- Job: the after part of a model submarine's sail. It completes the sail's outline behind a flat joint with the front part.
- Datum: the joint face, on the centreline, at the deck's crown.
- Outline from the lines drawing: trailing edge 200 mm aft at 21 mm up, 147 at 153, 107 at 213 and 30 at 228. Width at the joint is about 65 mm at 21 up and 49 at 153 up. It blends into the cambered deck.
- Front part: a 10.3 mm round hole 39 mm up and an upright slot of the same width centred 149 up, both right through its 8 mm end web. The two are bonded.
- Deck: M5 screws from below, 30 and 120 mm aft.
- Two posts with M6 threads, 8 mm long, 50 aft and 200 up, on seats 17 mm either side of the centreline.
- Load: about 75 N sideways from water at 2 m/s. The sail floods with fresh water.
- One a year.

A single hollow, doubly curved piece a year doesn't justify a mould, so it is printed in PA12 powder and painted.

The flanks are about 6 mm thick at the joint and 7 toward the hollow's after end. The last 40 mm before the trailing edge and everything from about 185 mm up stay solid, which gives the posts' threads material to sit in. The skin there is only about 14.4 mm from the centreline, so small round bosses bring the seats out to 17.

Cross webs 18 mm thick stand over the two deck screws and take M5 inserts 10 mm long. An 8 mm end web gives the glue its area. It stops 12 mm short of the hollow's roof, so air can pass forward as the sail floods.

Two 10 mm pegs, 8 long, grow from this web. The lower one locates the part in the round hole. The upper one, in the slot, only keeps it upright, so an error in the pegs' spacing does no harm.

The part in CadQuery (millimetres):

```python
"""Sail tail, in the boat's frame: y runs forward from the boat's after end, z up from the hull's axis. The brief's datum lies at y = 3350, z = 251."""

import math
import cadquery as cq

LENGTH = 5000
HULL_R = 211
BOW_RUN = 520  # length of the elliptic nose
TAIL_Y, AFT_SEAM, FORE_SEAM = 520, 1570, 3870
DECK_ROWS = [  # y, rise over the round hull, radius of the shoulder, angle from the top at which the flank leaves the hull
    (TAIL_Y, 0, 148, 57), (560, 1, 145, 57), (610, 10, 115, 57), (670, 27, 88, 57), (730, 46, 68, 58), (790, 56, 62, 60), (900, 52, 66, 61),
    (1200, 43, 71, 58), (1500, 40, 72, 57), (3450, 40, 72, 57), (3700, 37, 76, 57), (FORE_SEAM, 33, 84, 57), (4100, 21, 120, 57),
    (4300, 9, 168, 57), (LENGTH - BOW_RUN, 0, 211, 57), (LENGTH, 0, 211, 57)]
CROWN = 0.2  # the deck's camber, as a share of its half width
SAIL_ROWS = [  # z, trailing edge, leading edge, half thickness
    (232, 3138, 3752, 56), (250, 3143, 3716, 49), (272, 3150, 3684, 44), (310, 3164, 3659, 40), (404, 3203, 3645, 36), (449, 3222, 3641, 34),
    (464, 3243, 3634, 30), (474, 3280, 3622, 23), (479, 3320, 3606, 15), (481, 3355, 3588, 8)]
SAIL_BLEND = [(232, 18), (240, 13), (247, 6.5), (253, 2.5), (262, 0.4), (274, 0), (481, 0)]  # z, what the fillet at the deck adds to flanks and trailing edge
SAIL_WALL = 4.5
SAIL_SPLIT = 3350  # the sail is in two parts, each as long as the printer takes
SAIL_BOLT_YS, SAIL_PEG_ZS = (3230, 3320), (290, 400)
SAIL_PLATE_Z, SAIL_PLATE_T = 262, 3
STUD_Z = 451
STUD_D = 12
STUD_THREAD = 8
STUD_Y, STUD_SEAT = 3300, 17
PLANE_Z = 409
CRANK_R = 35
CRANK_END = 10
PRESS = 0.08  # interference on an insert's diameter


def faired(rows, at):
    """A row between the given ones, on curves that pass through them and never overshoot."""
    rates = [[(v - u) / (b[0] - a[0]) for u, v in zip(a, b)] for a, b in zip(rows, rows[1:])]
    slopes = [rates[0], *([2 * p * q / (p + q) if p * q > 0 else 0 for p, q in zip(a, b)] for a, b in zip(rates, rates[1:])), rates[-1]]
    k = min(max(sum(r[0] <= at for r in rows) - 1, 0), len(rows) - 2)
    h = rows[k + 1][0] - rows[k][0]
    t = (at - rows[k][0]) / h
    return [(1 + 2 * t) * (1 - t) ** 2 * a + t * (1 - t) ** 2 * h * p + t * t * (3 - 2 * t) * b + t * t * (t - 1) * h * q
            for a, b, p, q in zip(rows[k], rows[k + 1], slopes[k], slopes[k + 1])][1:]


def girth(y, angle):
    """Distance from the axis to the skin, at an angle from the top. The deck is a cambered top between two round shoulders, on flanks that touch the hull."""
    r = HULL_R
    rise, corner, flank = faired(DECK_ROWS, y)
    a, flank = math.radians(abs(angle)), math.radians(flank)
    if a >= flank:
        return r
    spread = lambda n: math.hypot(math.sin(n), CROWN * math.cos(n)) - CROWN * math.cos(n)
    half = (r - corner - (r + rise - corner) * math.cos(flank)) / spread(flank)
    reach = lambda n: ((r + rise - corner) * math.cos(n) + half * spread(n) + corner) / math.cos(n - a)
    lo, hi = 0, flank
    for _ in range(30):
        p, q = (2 * lo + hi) / 3, (lo + 2 * hi) / 3
        lo, hi = (lo, q) if reach(p) < reach(q) else (p, hi)
    return reach(hi)


def skin_point(y, angle):
    """A point of the skin."""
    r = girth(y, angle)
    return cq.Vector(r * math.sin(math.radians(angle)), y, r * math.cos(math.radians(angle)))


def steps(a, b, count):
    return tuple(a + (b - a) * k / count for k in range(count + 1))


ARCH_ANGLES = sorted({s * a for s in (-1, 1) for a in (0, 4, 8, *steps(10, 34, 12), 38, 44, 50, 54, 57, 60, 66, 74, 82, 90)})  # closest on the deck's shoulders
MID_STATIONS = steps(AFT_SEAM, FORE_SEAM, 23)


def closed_spline(points, parameters):
    """A curve through the points, closed by a straight line."""
    return cq.Wire.assembleEdges([cq.Edge.makeSpline(points, parameters=parameters), cq.Edge.makeLine(points[-1], points[0])])


def half_body(stations):
    """The solid under one half of the skin."""
    return cq.Workplane(obj=cq.Solid.makeLoft([closed_spline([skin_point(y, a) for a in ARCH_ANGLES], ARCH_ANGLES) for y in stations]))


def foil(t):
    """Half thickness of a four-digit section, 1 at its thickest, t chords behind the leading edge."""
    return 10 * (0.2969 * math.sqrt(t) - 0.126 * t - 0.3516 * t**2 + 0.2843 * t**3 - 0.1036 * t**4)


def sail_section(z, inset=0):
    """u runs from -1 to 1, from the trailing edge round the nose and back."""
    tail, nose, half = faired(SAIL_ROWS, z)
    blend = 0 if inset else faired(SAIL_BLEND, z)[0]
    tail, nose, half, edge = tail + 9 * inset - blend, nose - 1.3 * inset, half - inset + blend, 3 + blend
    us = steps(-1, 1, 24)
    points = []
    for u in us:
        t = u * u
        points.append(cq.Vector(math.copysign(half * foil(t) + edge / 2 * t * t, u), nose + (tail - nose) * t, z))
    return closed_spline(points, us)


SAIL_ROOF = PLANE_Z + CRANK_R * math.sin(math.radians(30)) + CRANK_END  # the hollow's roof, which the sail planes' crank in the front part meets at 30 degrees

# The hollow, less the bosses of the deck's bolts and the web at the split
plate = SAIL_PLATE_Z + SAIL_PLATE_T
room = (
    cq.Workplane(obj=cq.Solid.makeLoft([sail_section(z, SAIL_WALL) for z in steps(236, SAIL_ROOF, 12)]))
    .cut(
        cq.Workplane("XY", origin=(0, 0, 200))
        .pushPoints([(0, y) for y in SAIL_BOLT_YS])
        .box(150, 18, 75, centered=(True, True, False))
    )
    .cut(
        cq.Workplane("XY", origin=(0, SAIL_SPLIT, plate))
        .box(150, 16, SAIL_ROOF - plate - 12, centered=(True, True, False))
    )
)

# The sail, standing on the deck, up to the split
heights = (232, 240, 247, 253, 262, 274, 290, 310, 333, 357, 381, 404, 424, 440, 451, 458, 464, 468.5, 472, 475, 477.5, 479.3, 480.4, 481)
tail = (
    cq.Workplane(obj=cq.Solid.makeLoft([sail_section(z) for z in heights]))
    .cut(room)
    .cut(half_body(MID_STATIONS))
    .cut(cq.Workplane("XY", origin=(0, SAIL_SPLIT, 0)).box(200, 500, 600, centered=(True, False, False)))
)

# The studs' seats, with holes for heat-set threaded inserts
for side in (1, -1):
    seat = cq.Workplane("YZ", origin=(side * STUD_SEAT, STUD_Y, STUD_Z))
    tail = (
        tail.union(seat.circle(STUD_D / 2 + 1).extrude(-side * 8))
        .cut(seat.circle(STUD_D / 2 + 0.3).extrude(side * 20))
        .cut(seat.circle((6 + 1 - PRESS) / 2).extrude(-side * (STUD_THREAD + 4)))
    )

# Pegs into the front part
pegs = (
    cq.Workplane("XZ", origin=(0, SAIL_SPLIT, 0))
    .pushPoints([(0, z) for z in SAIL_PEG_ZS])
    .circle(5)
    .extrude(-8)
    .faces(">Y")
    .edges()
    .chamfer(1)
)
tail = tail.union(pegs)

# Heat-set threaded inserts for the deck's bolts
for y in SAIL_BOLT_YS:
    tail = tail.cut(cq.Workplane("XY", origin=(0, y, girth(y, 0) - 1)).circle((5 + 1 - PRESS) / 2).extrude(1 + 10 + 4))

result = tail
```
